- Hangs the obstacle radar and the front camera under a drone's nose, facing forward.
- Datum: the middle of the front beam's underside; x across, y to the rear, z up. The beam is 20 mm wide.
- Beam: M4 threads at x = ±24, y = 3.
- Camera, 120 g: M3 at x = ±22, z = −42.5. Its lead leaves from the middle of its back.
- Radar, 170 g: M3 at x = ±35, z = −80.5 and −124.5. Its lead leaves at x = 0, z = −102.5.
- Both backs lie in one plane at y = −9.5.
- The rotors have two blades each and turn at 33 to 55 revolutions a second; the bracket should not resonate there.
- Wet, outdoors. 400 a year.

Stiffness settles the thickness, not strength. The radar hangs 102 mm below the beam, and the rotors shake it at 33 to 55 Hz; their two blades also pulse at twice that, 66 to 110 Hz. As a cantilever 84 mm wide, a 3 mm leg gives about 37 N/mm at the radar, which with some 0.25 kg of moving mass (the radar and its tilt 0.19, the leg's share 0.045, the camera's 0.013) is near 61 Hz. A 2 mm leg would come down to about 34 Hz, inside the lower range, and a 4 mm leg would go up to about 91 Hz, inside the upper one. The screwed foot gives a little as well, so the real figure needs a test. As drawn, the 3 mm leg misses the need: 61 Hz is only a tenth above full speed, where the leg would magnify the shake about five times, and the foot's give brings it closer. The bracket needs a stay from the radar's height back to the frame, to lift it well above 110 Hz. Test it on the beam, with the stay and both sensors on, before it is made in number.

The shape is one laser-cut sheet of 5052 with a single bend: a 20 mm foot under the beam and a leg 131.5 mm long. Two 14 mm holes pass the leads straight back. The foot's holes are drilled after bending, so that the bend's tolerance doesn't shift the sensors' plane.

CAD program (build123d, mm):

```python
"""Radar bracket, drawn where it sits in the drone: the brief's datum is at (0, -249.5, 515.5)."""

from math import acos, copysign, radians, sin, tan
from build123d import *

CUT = Mode.SUBTRACT
X, Y, Z = Vector(1, 0, 0), Vector(0, 1, 0), Vector(0, 0, 1)
SIDES = (-1, 1)
CLEAR = {2: 2.4, 3: 3.4, 4: 4.5, 5: 5.5, 6: 6.6}  # clearance holes, ISO 273
MOTOR_X, MOTOR_Y, ARM_Z = 652, 721.5, 548
BEAM_W = 20
BEAM_H = 65
BEAM_X = 180
BEAM_Y = BEAM_X + MOTOR_Y - MOTOR_X
FRAME_LOW = ARM_Z - BEAM_H / 2
FRAME_FRONT = BEAM_Y + BEAM_W / 2
BRACKET_T, BRACKET_SCREW_X, BRACKET_SCREW_IN = 3, 24, 3
CAMERA_Z = 473
CAMERA_SCREW_X = 22
RADAR_Z = 413
RADAR_SCREWS = [(a * 35, b * 22) for a in SIDES for b in SIDES]


def outline(points, plane=Plane.XY):
    """A closed wire through (x, y) or (x, y, corner radius)."""
    corners, ends, edges = [Vector(*p[:2]) for p in points], [], []
    for k, (p, c) in enumerate(zip(points, corners)):
        a, b = (corners[k - 1] - c).normalized(), (corners[(k + 1) % len(points)] - c).normalized()
        r, half = p[2] if len(p) > 2 else 0, acos(max(-1, min(1, a.dot(b)))) / 2
        ends.append((c + a * r / tan(half), c + (a + b).normalized() * (r / sin(half) - r), c + b * r / tan(half)) if r else (c, None, c))
    for (start, middle, end), following in zip(ends, ends[1:] + ends[:1]):
        if middle is not None:
            edges.append(Edge.make_three_point_arc(start, middle, end))
        if (following[0] - end).length > 1e-6:
            edges.append(Edge.make_line(end, following[0]))
    return Wire(edges).transform_shape(plane.reverse_transform)


def inset(points, by):
    """The same outline, moved inward."""
    corners, out = [Vector(*p[:2]) for p in points], []
    sense = copysign(1, sum(a.cross(b).Z for a, b in zip(corners, corners[1:] + corners[:1])))
    for k, (p, c) in enumerate(zip(points, corners)):
        a, b = (c - corners[k - 1]).normalized(), (corners[(k + 1) % len(points)] - c).normalized()
        q = c + Z.cross(a + b) * (sense * by / (1 + a.dot(b)))
        out.append((q.X, q.Y, max(p[2] - by * sense * copysign(1, a.cross(b).Z), 0.5) if len(p) > 2 and p[2] else 0))
    return out


def pad(points, start, end, plane=Plane.XY, mode=Mode.ADD, draft=0):
    """Extrudes an outline between two heights over a plane; with draft it narrows toward the end."""
    wire = outline(points, plane.offset(start))
    if draft:
        return loft([Face(wire), Face(outline(inset(points, abs(end - start) * tan(radians(draft))), plane.offset(end)))], ruled=True, mode=mode)
    return extrude(Face(wire), abs(end - start), plane.z_dir * copysign(1, end - start), mode=mode)


def peg(at, d, length, way=Z, mode=Mode.ADD, draft=0):
    """A cylinder from a point along a direction; with draft it narrows on its way."""
    with Locations(Plane(at, z_dir=way)):
        if draft:
            return Cone(d / 2, d / 2 - length * tan(radians(draft)), length, align=(Align.CENTER, Align.CENTER, Align.MIN), mode=mode)
        return Cylinder(d / 2, length, align=(Align.CENTER, Align.CENTER, Align.MIN), mode=mode)


def bore(at, d, length, way=Z, draft=0):
    return peg(at, d, length, way, CUT, draft)


def angle_section(foot, drop):
    """Section of a bent bracket, in (back, up) from its top front corner: the foot runs back, the leg hangs down."""
    t = BRACKET_T
    return [(0, 0, 2 * t), (foot, 0), (foot, -t), (t, -t, t), (t, -drop), (0, -drop)]


BRACKET_Y, BRACKET_FOOT, BRACKET_HALF = 0.5 - FRAME_FRONT, 20, 42
BRACKET_SCREW_Y = BEAM_Y - BRACKET_SCREW_IN
BRACKET_DROP = FRAME_LOW - RADAR_Z + 29
BRACKET_HOLES = [((x, RADAR_Z + z), CLEAR[3]) for x, z in RADAR_SCREWS] + [((s * CAMERA_SCREW_X, CAMERA_Z), CLEAR[3]) for s in SIDES] + [((0, z), 14) for z in (RADAR_Z, CAMERA_Z)]

with BuildPart() as part:
    pad(angle_section(BRACKET_FOOT, BRACKET_DROP), -BRACKET_HALF, BRACKET_HALF, Plane((0, BRACKET_Y, FRAME_LOW), Y, X))
    for (x, z), d in BRACKET_HOLES:
        bore((x, BRACKET_Y, z), d, BRACKET_T, Y)
    for s in SIDES:
        bore((s * BRACKET_SCREW_X, -BRACKET_SCREW_Y, FRAME_LOW), CLEAR[4], BRACKET_T, -Z)

result = part.part
```
